A prosthetic socket of printed nylon is screwed to an alignment adapter below it. The screws need something to pull on inside the socket.

Requirements:
1. Four M6 screws come up through the socket's floor on a 36 mm square. They reach 6 mm above the floor's 14 mm.
2. In the strength test one screw pulls with up to 4.5 kN. The nylon should not be pressed above 15 MPa.
3. Nothing may stand above the screws' ends, since a soft pad for the stump lies there.
4. It must lie within 72 mm across, under that pad.
5. Sweat gets in; the part stays in for the socket's life.
6. Mass matters.
7. Quantity: 600 a year.

Four loose nuts would overload the nylon. A 12 mm washer has about 79 mm² round its hole: 4,500 / 79 = 57 MPa. One common ring has 2,200 mm², so each screw can draw on about 550 mm², or 8 MPa.

The ring is 62 mm across, which leaves 2.5 mm of metal outside the threads. It is 6 mm thick, the full height that the screws reach. Over 5.4 mm of engaged thread, counting half the cylinder, the shear is 4,500 / (π × 6 × 5.4 / 2) = 88 MPa. Grade 2 titanium stands about 160 in shear. It also resists sweat and weighs little more than half as much as steel.

The 30 mm hole in the middle carries no screw load and saves 19 g. The outline is flat, so it is laser-cut from plate, and the four threads are tapped in a jig.

The part in OpenSCAD (millimetres):

```openscad
// Socket anchor.

$fn = 96;

plate_holes = 36;
anchor_d = 62;
anchor_bore = 30;
anchor_thick = 6;
thread = 6;

plate_bolts = [for (x = [-1, 1], y = [-1, 1]) [x, y] * plate_holes / 2];  // four-hole adapters, M6 on 36 mm


module anchor_plan() {
    difference() {
        circle(d = anchor_d);
        circle(d = anchor_bore);
        // Threads stand at their major diameter.
        for (at = plate_bolts)
            translate(at) circle(d = thread);
    }
}


module anchor() {
    linear_extrude(anchor_thick) anchor_plan();
}


anchor();
```
